When a gantry's lifting mast rises too far, two buffers at its foot must meet the carriage's guide plates and stop it. Each buffer needs a support on the mast's foot plate, 181 mm from the mast's axis. The mast's side reaches 133 mm from the axis there, and the foot plate ends at 210 mm.

The foot plate's top has to stop 160 mm below the guide plate. The buffer is 40 mm in diameter and 30 mm high, with an M8 stud 20 mm long. The support is held from below by one M10 countersunk screw that enters it by 20 mm. If the drive keeps pushing at full torque, each support sees about 5 kN in compression. There are four per machine, 48 a year.

160 mm less the buffer's 30 mm leaves a post of 130 mm. Strength hardly matters: 5 kN on a 40 x 60 mm section is 2 MPa. The section follows the buffer and the space instead. At 40 mm wide it backs the whole buffer and runs from 161 to 201 mm from the mast's axis, clear of the mast and inside the foot plate's edge. The 60 mm the other way gives a broad foot, which helps because only one screw holds it.

It is sawn from S235 flat bar and tapped at both ends, M8 on top and M10 below, each with 24 mm of thread for the 20 mm that enters. The two holes leave more than 70 mm of solid steel between them. Bolting it on rather than welding lets a fitter replace it after a hard hit. It is zinc-plated.

The model, in CadQuery:

```python
"""Foot post."""

import cadquery as cq

FOOT_POST = (40, 60, 130)
FOOT_POST_THREAD = 24
PITCH = {4: 0.7, 5: 0.8, 6: 1, 8: 1.25, 10: 1.5, 12: 1.75, 14: 2, 16: 2, 20: 2.5}


def blind_thread(m, mouth, way, depth):
    plane = cq.Plane(origin=mouth, xDir=(1, 0, 0), normal=way)
    thread = cq.Workplane(plane).circle(m / 2).extrude(depth)
    core = cq.Workplane(plane).circle((m - PITCH[m]) / 2).extrude(depth + 3 * PITCH[m])
    return thread.union(core)


result = (
    cq.Workplane("XY")
    .box(*FOOT_POST, centered=(True, True, False))
    .cut(blind_thread(8, (0, 0, FOOT_POST[2]), (0, 0, -1), FOOT_POST_THREAD))
    .cut(blind_thread(10, (0, 0, 0), (0, 0, 1), FOOT_POST_THREAD))
)
```
